- Covers one side of the coils in a flat ring motor that runs flooded. The rotor turns on this piece, on a film of water.
- Datum: the motor's axis and the coils' mid-plane. An identical piece, turned over, meets this one at the mid-plane.
- Coils: radius 30.2 to 37.6, up to 1.2 mm from the mid-plane, with a ring of links out to 38.6. They must be held central, with room for potting compound over their faces.
- Frame: bore radius 39, with a ledge of inner radius 38.3 on one side only, 1.9 mm from the mid-plane.
- Rotor: flat face 2.05 mm from the mid-plane, film 0.15 mm; collar of radius 28.8, which may swell by 1% in water.
- 29 N of thrust, 6,000 rpm, silty fresh or sea water.
- 640 a year.

The rotor's face and the film put the running face 1.9 mm from the mid-plane. Phenolic laminate suits it: it runs in water, and it carries no eddy currents between the magnets and the coils. Glass-epoxy laminate G11 is harder and would stand silt better, but once silt had worn through its skin, the bare glass fibres would grind the rotor's face.

The disc over the coils is only 0.5 mm thick, because it takes up magnetic gap. Its inner side lies at 1.4 mm, so 0.2 mm is left over the coils for potting. A step at 1.2 mm, between radii 30 and 31, holds the coils by their inner edge. Inside it a sleeve 0.8 mm thick reaches the mid-plane and meets its twin, which closes the bore against the potting.

The bore has a radius of 29.2. If the collar swells by 1%, it grows 0.29 mm and still has 0.11 mm of play. The rim, at 38.9, drops into the frame; the lower piece of the pair rests on 0.6 mm of ledge.

It is milled in one set-up, lying on the running face, which keeps the sheet's smooth pressed skin.

The part in build123d (millimetres):

```python
"""Stator race."""

from functools import cache
from build123d import *

CAVITY_R = 39
STATOR_HALF = 1.9
STATOR_BORE = 29.2
RACE_R, RACE_FACE, RACE_SLEEVE_R, COIL_SEAT_R = CAVITY_R - 0.1, 0.5, 30, 31
COIL_HALF = 1.2


@cache
def make_stator_race():
    """Two of them, sleeve to sleeve, box the winding in and hold it by their seats, clear of their faces. The rotor runs on their faces and in their bore."""
    floor, seat = STATOR_HALF - RACE_FACE, COIL_HALF
    with BuildPart() as race:
        with BuildSketch(Plane.XZ):
            Polygon((STATOR_BORE, 0), (RACE_SLEEVE_R, 0), (RACE_SLEEVE_R, seat), (COIL_SEAT_R, seat), (COIL_SEAT_R, floor), (RACE_R, floor),
                    (RACE_R, STATOR_HALF), (STATOR_BORE, STATOR_HALF), align=None)
        revolve(axis=Axis.Z)
    return race.part


result = make_stator_race()
```
